Barrel that carries a lens's optical head 26 mm forward without turning. Zero is the camera's seat, at infinity focus; all in mm.

A brass nut around it, from 43 to 70, has a ten-start left-hand thread: lead 32, bore 53.4, groove floor 54.7, flanks 30° included. The nut turns and rises 0.4.

Two fixed keys at 0° and 180°, 8 wide and 1 thick, inner faces 22.4 off the axis, end at 64. They must hold 0.5 N m at full extension. A fixed web ends at 33.5.

The optical cell, 47.94 outside but cut back to 22.1 off the axis where the keys run, enters from the front down to 44.6 and rests on a shim at 70.5. Its 2.5 mm screw head at 90°, height 68.5, fixes its angle. The front tube screws on with M51 × 0.5, 65 to 70.5; its skirt, bore 51.4, reaches back to 55.2.

Keep out dust and light. 12,000 a year.

Against a brass nut, aluminium is light and runs well, so the barrel is turned from 6061-T6 tube. Its thread is cut start by start, and it is anodised black.

The threaded band runs from 34 to 53.5. It overlaps the nut by 10.5 mm at infinity and 10.4 mm at full extension.

The keys run inside the 48 mm bore, so their ways lie in an inner ledge, 34 to 38, with a 45 mm bore. The outer wall stays whole, and at full extension 4 mm of each key is still engaged. The ways are 8.1 mm wide, for 0.1 mm of play.

Ahead of the band a 50.2 mm neck passes inside the tube's skirt and leaves a 1.1 mm wall over the 48 mm bore. A slot 2.56 mm wide, open at the front, takes the screw head as the cell drops in.

The model, in FreeCAD:

```python
"""Inner helicoid."""

import math
import FreeCAD as App
import Part
from FreeCAD import Vector

TUBE_THREAD = (51, 0.5)
SLIP = 0.06
RUN = 0.1
EDGE = 0.2
LEAD_IN = 0.4
LEAD = 32
STARTS = 10
CREST_D, ROOT_D, THREAD_TIP, THREAD_ANGLE = 54.6, 53.3, 1.43, 30  # the flanks have 0.035 of play, for grease
INNER_Z = (34, 70.5)
BAND_Z = 53.5
NECK_D = 50.2
NECK_Z = 65
KEY_W = 8
KEY_ANGLES = (80, 260)
LEDGE_BORE, LEDGE_Z = 45, 38  # the keyways lie in this ledge, and leave the inner helicoid's wall whole
KEYWAY_W, KEYWAY_X, KEYWAY_R, KEYWAY_Z = KEY_W + RUN, 24.3, 0.75, LEDGE_Z + EDGE
CELL_D = 48
LOCATING_ANGLE = KEY_ANGLES[0] + 90
LOCATING_SLOT_Z = 65.5
SLOTTED_HEAD = (2.5, 0.9, 0, EDGE)

INNER_HELICOID = (
    (CREST_D - 2 * EDGE, INNER_Z[0]), (CREST_D, INNER_Z[0] + EDGE),
    (CREST_D, BAND_Z), (NECK_D, BAND_Z), (NECK_D, NECK_Z),
    (TUBE_THREAD[0], NECK_Z), (TUBE_THREAD[0], INNER_Z[1] - LEAD_IN), (TUBE_THREAD[0] - 2 * LEAD_IN, INNER_Z[1]),
    (CELL_D + 2 * EDGE, INNER_Z[1]), (CELL_D, INNER_Z[1] - EDGE),
    (CELL_D, LEDGE_Z), (LEDGE_BORE, LEDGE_Z), (LEDGE_BORE, INNER_Z[0]))


def helical_grooves(floor_d, mouth_d, ends, phase):
    """All starts of the helicoid; the first groove's middle crosses +x at the height 'phase'."""
    low = ends[0] - THREAD_TIP
    flare = abs(mouth_d - floor_d) / 2 * math.tan(math.radians(THREAD_ANGLE / 2))
    helix = Part.makeHelix(LEAD, ends[1] + THREAD_TIP - low, floor_d / 2, 0, True)
    helix = helix.translated(Vector(0, 0, low))
    points = [Vector(d / 2, 0, low + z) for d, z in ((floor_d, -THREAD_TIP / 2), (mouth_d, -THREAD_TIP / 2 - flare),
                                                     (mouth_d, THREAD_TIP / 2 + flare), (floor_d, THREAD_TIP / 2))]
    profile = Part.makePolygon(points + points[:1])
    groove = Part.Wire(helix).makePipeShell([profile], True, True)
    return [groove.rotated(Vector(0, 0, 0), Vector(0, 0, 1), 360 * ((phase - low) / LEAD + k / STARTS))
            for k in range(STARTS)]


outline = [Vector(0, d / 2, z) for d, z in INNER_HELICOID]
helicoid = Part.Face(Part.makePolygon(outline + outline[:1])).revolve(Vector(0, 0, 0), Vector(0, 0, 1), 360)

ledge_chamfer = Part.makeCone(LEDGE_BORE / 2 + 2 * EDGE, LEDGE_BORE / 2 - EDGE, 3 * EDGE,
                              Vector(0, 0, INNER_Z[0] - EDGE))
helicoid = helicoid.cut(ledge_chamfer)

for groove in helical_grooves(ROOT_D, CREST_D + 2 * RUN, (INNER_Z[0], BAND_Z), 0):
    helicoid = helicoid.cut(groove)

keyways = Part.makeBox(2 * KEYWAY_X, KEYWAY_W, KEYWAY_Z, Vector(-KEYWAY_X, -KEYWAY_W / 2, 0))
keyways = keyways.makeFillet(
    KEYWAY_R, [e for e in keyways.Edges if abs(e.tangentAt(e.FirstParameter).z) > 0.5])

slot_w = SLOTTED_HEAD[0] + SLIP
locating_slot = Part.makeBox(CREST_D, slot_w, INNER_Z[1] - LOCATING_SLOT_Z, Vector(0, -slot_w / 2, LOCATING_SLOT_Z))
locating_slot = locating_slot.rotated(Vector(0, 0, 0), Vector(0, 0, 1), LOCATING_ANGLE - KEY_ANGLES[0])

result = helicoid.cut(keyways).cut(locating_slot).removeSplitter()
Part.show(result)
```
